Two carriages on one pair of rails must keep a fixed distance, even with no load plate mounted. Two of these links join them, 1,600 a year in all.

Each link lies on a flat seat on either carriage. From each seat a hardened bush, 8 n6 outside (8.010 to 8.019 mm) and 4.5 mm inside, stands up 6 mm, with an M4 thread below it. The bushes are 79 mm apart. Above the seats there are 14.5 mm to the underside of the load plate. Lengthwise the link sits between two upright faces 95.5 mm apart, and it travels in a slot 18 mm wide.

When the trailing carriage hits its buffers, each link is pushed with 8.5 kN. The screws must not carry that thrust. Chips and oil mist can reach it.

The thrust goes through the bushes, so their holes matter most: 8.03 to 8.04 mm, reamed 6.5 mm deep from below in one set-up, which also fixes the 79 mm pitch. Less the edge bevels, 5.4 mm of height bears: 8,500 / (8 × 5.4) = 197 MPa, which 6061-T6 takes. The push enters 3 mm below the bar's middle, so between the holes its lower edge sees 8,500 / 180 + 8,500 × 3 / 360 = 118 MPa.

A bush can be 8.019 mm, 0.009 mm more than a hole of 8.01 mm, and the link would jam on it. So the holes are 8.03 to 8.04 mm, measured on the finished part, which leaves 0.011 to 0.030 mm of play. The model has them at 8.035 mm.

The bar is 95 × 15 × 12, sawn from flat bar. It leaves 0.25 mm at each end, 1.5 mm at each side of the slot and 2.5 mm under the load plate.

M4 screws only hold it down. Their heads sit in counterbores 8 mm wide and 2.4 mm deep, so they stay below the plate.

The push acts on the lower half of the bar only and tries to tilt the bushes. I expect that to start near 10 kN, and it should be tested.

The model, in FreeCAD:

```python
"""Link bar."""

import FreeCAD as App
import Part
from FreeCAD import Vector

LEAD_IN = 0.5  # mouths of bores
CLEAR = {4: 4.5, 5: 5.5, 6: 6.6, 8: 9.0}
BUSH_SLIP = 0.035  # middle of 8.03 to 8.04, which clears the largest 8 n6 bush, 8.019
REAM_STOCK = 0.2
CARRIAGE_PITCH = 175
PAD_L = 79.5
RIB_W = 15
STEP_SCREW_X = 48  # from a carriage's middle to its bushes
LINK_L, LINK_H = CARRIAGE_PITCH - PAD_L - 0.5, 12
LINK_HOLES = CARRIAGE_PITCH - 2 * STEP_SCREW_X
BUSH_D, BUSH_L, BUSH_ROOM = 8, 16, 0.5  # DIN 179 round each link screw: sets the carriages' pitch and takes the thrust
BUSH_SEAT = 10  # its depth in the carriage, which keeps it upright
M4_SINK_D, M4_SINK = 8, 2.4
DOWN = Vector(0, 0, -1)
UP = Vector(0, 0, 1)
SIGNS = (-1, 1)


def hole(d, depth, point, direction):
    """A hole from a point, in the given direction."""
    return Part.makeCylinder(d / 2, depth, point, direction)


def lead_in(d, point, direction, size=LEAD_IN):
    return Part.makeCone(d / 2 + size, d / 2, size, point, direction)


def reamed(size, fit, depth, point, direction):
    """A blind hole for a pin of that size, with its lead-in and the drill's end below it."""
    return [
        hole(size + fit, depth, point, direction),
        hole(size - REAM_STOCK, depth + 0.5, point, direction),
        lead_in(size, point, direction, 0.3),
    ]


bar = Part.makeBox(LINK_L, RIB_W, LINK_H, Vector(-LINK_L / 2, -RIB_W / 2, 0))
for s in SIGNS:
    top = Vector(s * LINK_HOLES / 2, 0, LINK_H)
    bottom = Vector(s * LINK_HOLES / 2, 0, 0)
    tools = [
        hole(CLEAR[4], LINK_H, top, DOWN),
        hole(M4_SINK_D, M4_SINK, top, DOWN),
    ]
    tools += reamed(BUSH_D, BUSH_SLIP, BUSH_L - BUSH_SEAT + BUSH_ROOM, bottom, UP)
    for tool in tools:
        bar = bar.cut(tool)

result = bar.removeSplitter()
Part.show(result)
```
